This gear is a servo's last wheel and its output shaft in one. Heights are in mm from the wheel's underside.

- Driver: hardened, 9 teeth, module 0.35, 20 degrees, shift +0.45, tips 1.4 modules high, axis at X 7, reaching up to 2.6.
- Housing: thrust face at 2.7, out to radius 3.5, plain bore of 5.5 up to 5.3.
- Stops: from 2.7 to 3.8, radius 3 to 5.9, faces 110 degrees either side of -X. The shaft must stop at 95.
- Sensor shaft from below: 1.4 diameter, round for 1.0, then flatted to 1.0 for 1.8. At mid-travel its flat faces -Y.
- Hub: 21-tooth spline, 4.8 over 4.3, from 6.2 to 8.3.
- Screw from above: M2 x 0.4, 3 long with a 0.4 plain neck; its 2.4 shank seats at 8.3, at 0.12 N m. It comes with a dry patch of thread lock.

Stall torque is 0.29 N m. The sensor must follow without visible play. Splashes reach the spline. Yearly need: 100,000.

The wheel has 2 x 7 / 0.35 - 9 = 31 teeth. At stall they carry 0.29 / 0.00543 = 53 N over a 2.6 mm face, an estimated 1400 MPa of contact stress. That calls for case-hardened steel, here 16MnCr5. Bare, it would rust where splashes reach the spline, so the finished gear is blackened and its outside oiled. The tapped hole and the socket below it stay free of oil, on which the screw's thread lock would not hold. Metal injection moulding makes wheel, journal, spline and lug together; the thread and the sensor's socket are cut afterwards.

The journal is 5.42 mm, 0.08 mm under its bore. A lug 30 degrees wide on the wheel's upper face meets the stops at 110 - 15 = 95 degrees.

The sensor's socket has 0.01 mm of play. Its round mouth steadies the gear, and the flat above it turns the shaft. A ring 1.4 mm deep is cored out round the socket, which evens the sections for sintering.

On top, a counterbore of 2.1 x 0.6 mm swallows the screw's plain neck. Without it the neck would jam in the thread before the shank seats.

The part in FreeCAD (millimetres):

```python
"""Output gear, from the wheel's underside up. At mid-travel it stands turned by -90 degrees from this drawing: the lug, here at -Y, then points to -X, and the socket's flat, here at +X, to -Y."""

import FreeCAD as App
import Part
from FreeCAD import Vector
from math import acos, cos, degrees, pi, radians, sin, tan

CENTRE_D = 2
CENTRE_PITCH = 0.4
TAP_DEPTH = 3.6
TAP_HOLE_DEPTH = 4.3
RUN_OUT_D, RUN_OUT_DEPTH = 2.1, 0.6  # the output gear's counterbore for the centre screw's unthreaded neck
MESHES = [(0.3, 8, 35), (0.25, 12, 44), (0.25, 12, 44), (0.35, 9, 31)]
TEETH = [(0.5, 1.4, 0.6), (0.3, 1.35, 0.9), (0.3, 1.35, 0.9), (0.45, 1.4, 0.65)]
PRESSURE_ANGLE, BACKLASH, TIP_CLEARANCE = 20, 0.03, 0.2
ROOT_ROUND = 0.8  # the height of a root's arc, in half widths of its gap
WHEEL_FOOT, WHEEL_FACE = (20.3, 21.4, 22.85, 24.9), (0.9, 1.2, 1.8, 2.6)  # first, second, third and output gear
JOURNAL_BORE = 5.5
JOURNAL_PLAY = 0.08
SPLINE_D = 4.8
SPLINE_ROOT_D = 4.3
SPLINE_TEETH = 21
SPLINE_TOP = 33.2
WEB_R, WEB_DEPTH = (1.9, 3.7), 1.4
LUG_R = (3.65, 4.87)
LUG_ANGLE = 30
LUG_H = 1.05
POT_SHAFT_D = 1.4
POT_FLAT = 1
POT_ROUND_L = 1
KEY_PLAY, KEY_END_PLAY = 0.01, 0.3
HUB_FOOT = 31.1
NEUTRAL = -90  # the turn from the gear as drawn to mid-travel


def polar(r, angle):
    return Vector(r * cos(radians(angle)), r * sin(radians(angle)), 0)


def sector(radii, middle, angle):
    start, end = middle - angle / 2, middle + angle / 2
    return Part.Face(Part.Wire([
        Part.makeLine(polar(radii[0], start), polar(radii[1], start)),
        Part.Arc(polar(radii[1], start), polar(radii[1], middle), polar(radii[1], end)).toShape(),
        Part.makeLine(polar(radii[1], end), polar(radii[0], end)),
        Part.Arc(polar(radii[0], end), polar(radii[0], middle), polar(radii[0], start)).toShape(),
    ]))


def gear_plan(module, teeth, shift, addendum, dedendum):
    """Involute teeth with round roots, the first on +X."""
    alpha, pitch_r = radians(PRESSURE_ANGLE), module * teeth / 2
    base_r, tip_r, root_r = pitch_r * cos(alpha), pitch_r + module * addendum, pitch_r - module * dedendum

    def half_tooth(r):
        roll = acos(min(base_r / r, 1))
        return degrees((pi / 2 + 2 * shift * tan(alpha) - BACKLASH / module / 2) / teeth + tan(alpha) - alpha - tan(roll) + roll)

    foot_r = root_r * (1 + ROOT_ROUND * radians(180 / teeth - half_tooth(root_r)))
    start_r = max(base_r, foot_r)
    flank = [(r, half_tooth(r)) for r in (start_r, (start_r + tip_r) / 2, tip_r)]
    foot, step = flank[0][1], 360 / teeth
    edges = []
    for k in range(teeth):
        turn = k * step
        rise = [polar(r, turn - half) for r, half in flank]
        fall = [polar(r, turn + half) for r, half in reversed(flank)]
        if foot_r < start_r:
            edges.append(Part.makeLine(polar(foot_r, turn - foot), rise[0]))
        edges.append(Part.Arc(*rise).toShape())
        edges.append(Part.makeLine(rise[-1], fall[0]))
        edges.append(Part.Arc(*fall).toShape())
        if foot_r < start_r:
            edges.append(Part.makeLine(fall[-1], polar(foot_r, turn + foot)))
        edges.append(Part.Arc(polar(foot_r, turn + foot), polar(root_r, turn + step / 2), polar(foot_r, turn + step - foot)).toShape())
    return Part.Face(Part.Wire(edges))


def wheel_plan(mesh):
    (module, _, teeth), (shift, mating, addendum) = MESHES[mesh], TEETH[mesh]
    return gear_plan(module, teeth, -shift, addendum, mating + TIP_CLEARANCE)


def spline_plan():
    step = 360 / SPLINE_TEETH
    tooth = [(SPLINE_ROOT_D, -0.42), (SPLINE_D, -0.1), (SPLINE_D, 0.1), (SPLINE_ROOT_D, 0.42)]
    points = [polar(d / 2, (k + part) * step) for k in range(SPLINE_TEETH) for d, part in tooth]
    return Part.Face(Part.makePolygon(points + points[:1]))


def key_plan(play=0.0):
    """The flatted end of the potentiometer's shaft."""
    r = (POT_SHAFT_D + play) / 2
    angle = degrees(acos((POT_FLAT - POT_SHAFT_D / 2 + play / 2) / r))
    return Part.Face(Part.Wire([
        Part.makeCircle(r, Vector(0, 0, 0), Vector(0, 0, 1), angle, 360 - angle),
        Part.makeLine(polar(r, -angle), polar(r, angle)),
    ]))


tapped = True
key_play = KEY_PLAY

foot, face = WHEEL_FOOT[3], WHEEL_FACE[3]
top = SPLINE_TOP - foot
level = Vector(0, 0, face)

part = wheel_plan(3).extrude(Vector(0, 0, face))

hub_h = HUB_FOOT - 0.2 - foot - face
hub = Part.makeCylinder((JOURNAL_BORE - JOURNAL_PLAY) / 2, hub_h, level)
hub = hub.makeChamfer(0.2, [e for e in hub.Edges if e.CenterOfMass.z > face + hub_h - 0.01])
part = part.fuse(hub)

spline = spline_plan().extrude(Vector(0, 0, top - face)).translated(level)
part = part.fuse(spline)

# stop lug
lug = sector(LUG_R, 180 - NEUTRAL, LUG_ANGLE).extrude(Vector(0, 0, LUG_H)).translated(level)
part = part.fuse(lug).removeSplitter()

# the wheel is cored from below, round the socket for the potentiometer
web = Part.makeCone(WEB_R[1], WEB_R[1] - 0.2, WEB_DEPTH)
web = web.cut(Part.makeCone(WEB_R[0], WEB_R[0] + 0.2, WEB_DEPTH))
part = part.cut(web)

# the socket slides on dry: its round mouth steadies the gear, its flat turns the shaft, and it is open to the screw's hole
part = part.cut(key_plan(key_play).extrude(Vector(0, 0, top - TAP_HOLE_DEPTH)))
mouth_r, sink_r = (POT_SHAFT_D + key_play) / 2, POT_SHAFT_D / 2 + 0.15
part = part.cut(Part.makeCylinder(mouth_r, POT_ROUND_L + KEY_END_PLAY))
part = part.cut(Part.makeCone(sink_r, mouth_r, sink_r - mouth_r))

part = part.cut(Part.makeCylinder((CENTRE_D - CENTRE_PITCH) / 2, TAP_HOLE_DEPTH, Vector(0, 0, top - TAP_HOLE_DEPTH)))
part = part.cut(Part.makeCylinder(RUN_OUT_D / 2, RUN_OUT_DEPTH, Vector(0, 0, top - RUN_OUT_DEPTH)))
if tapped:
    part = part.cut(Part.makeCylinder(CENTRE_D / 2, TAP_DEPTH, Vector(0, 0, top - TAP_DEPTH)))

result = part.removeSplitter()
Part.show(result)
```
